Six cable clamps in a cabling box need something to stand on. Datum: x from the middle of the box, y from its port wall toward the cable entry, z from the mounting surface.

The cables run along y at 17.5 pitch, the outermost at x ±43.75. Each clamp is 19 wide across its cable and 7 long, and needs its seat at z 14. It snaps into an opening 7 (x) by 3.5 (y) in a plate up to 1.35 thick with its finish; its foot reaches 10.5 below the seat.

The tray's floor is at z 1.2, flat over 104.2 of width. Its rims stand 106.2 apart inside and its end lip begins at y 84.8. Two M3 x 5 countersunk screws come up through the floor at x ±35, y 73, and reach z 5. Keep y below 55 free for wall screws.

A tug of 30 N along a cable acts up to 8.1 above the seat. Dry indoor air; 2,000 a year.

Clamps 19 wide don't fit side by side at 17.5 pitch, so I put them in two staggered rows, at y 73 and 81.5. Their 7 mm lengths then clear each other by 1.5.

The shelf is a channel of 1.2 galvanised DX51D, punched, folded and powder coated; with its coat it stays inside the clamp's 1.35. The top lies at z 14, a leg drops at y 64.5, and the foot turns back under the top, so nothing reaches into the wall screws' room. The clamp feet end 1.1 above it.

The top and upper leg are 105 wide, to fit between the rims. From z 7 down the leg and foot are only 103, so that the foot lies on the flat floor and not on the bends. Tapped collars give the M3 screws 2.3 mm of thread, where plain sheet would give 1.2.

A 30 N tug bends the leg's lower end with about 30 x 20.3 = 610 N·mm. Even if only 25 mm of its width carries that, the stress is about 102 MPa.

Nine free slots, 1.9 wide, fill the gaps between seats.

CAD program (CadQuery, mm):

```python
"""Rear shelf."""

import cadquery as cq

T = 1.2
BEND_R = 1
PORTS, PITCH = 6, 17.5
PORT_X = [(i - (PORTS - 1) / 2) * PITCH for i in range(PORTS)]
SMALL_R = 2
SCREW_X = 35
SCREW_D = 3
SHELF_W, SHELF_Z, SHELF_EDGE = 105, 14, 84.5
LEG_Y, SHELF_FOOT_Y, SHELF_SCREW_Y = 64.5, 79, 73  # the leg behind the shelf, and its foot, turned under and screwed from below
SHELF_COLLAR_H = 1.1
SHELF_FOOT_W, SHELF_STEP_Z = 103, 7  # the leg steps in, so that the foot lies flat between the tray's side bends
ROW_Y = (81.5, 73)
SEAT_L, SEAT_W = 7, 3.5  # under each clamp
SLOT_L, SLOT_W = 5.4, 1.9
TIE_Y, TIE_X, TIE_L = 69.3, 4.3, 4.3
SIDES = (-1, 1)


def staggered(first_row):
    """A place for each port, in the shelf's two rows by turns."""
    return [(x, ROW_Y[i % 2]) for i, x in enumerate(PORT_X, first_row)]


def slots(first_row):
    """The shelf's free slots and their lengths: one before each clamp of the inner row, two behind each of the outer row."""
    places = staggered(first_row)
    return ([(x, ROW_Y[0], SLOT_L) for x, y in places if y == ROW_Y[1]]
            + [(x + s * TIE_X, TIE_Y, TIE_L) for x, y in places if y == ROW_Y[0] for s in SIDES])


first_row = 0

shelf = (
    cq.Workplane("YZ")
    .polyline([
        (SHELF_EDGE, SHELF_Z), (LEG_Y, SHELF_Z), (LEG_Y, T), (SHELF_FOOT_Y, T),
        (SHELF_FOOT_Y, 2 * T), (LEG_Y + T, 2 * T), (LEG_Y + T, SHELF_Z - T), (SHELF_EDGE, SHELF_Z - T),
    ])
    .close()
    .extrude(SHELF_W / 2, both=True)
)
# the bends, inside and outside
shelf = shelf.edges("|X").filter(lambda e: abs(e.Center().y - (LEG_Y + T)) < 0.01).fillet(BEND_R)
shelf = shelf.edges("|X and <Y").fillet(BEND_R + T)
shelf = shelf.edges("|Z and >Y").fillet(SMALL_R)

shelf = shelf.cut(
    cq.Workplane("XY")
    .pushPoints([(s * (SHELF_FOOT_W + SHELF_W) / 2, 0) for s in SIDES])
    .box(SHELF_W, SHELF_EDGE, SHELF_STEP_Z, centered=(True, False, False))
)

shelf = shelf.cut(
    cq.Workplane("XY", origin=(0, 0, SHELF_Z))
    .pushPoints(staggered(first_row))
    .rect(SEAT_L, SEAT_W)
    .extrude(-T)
)
for x, y, length in slots(first_row):
    shelf = shelf.cut(cq.Workplane("XY", origin=(x, y, SHELF_Z)).rect(length, SLOT_W).extrude(-T))

# tapped collars in the foot
screws = cq.Workplane("XY", origin=(0, 0, T)).pushPoints([(s * SCREW_X, SHELF_SCREW_Y) for s in SIDES])
shelf = (
    shelf
    .union(screws.circle((SCREW_D + T) / 2).extrude(T + SHELF_COLLAR_H))
    .cut(screws.circle(SCREW_D / 2).extrude(T + SHELF_COLLAR_H))
)

result = shelf
```
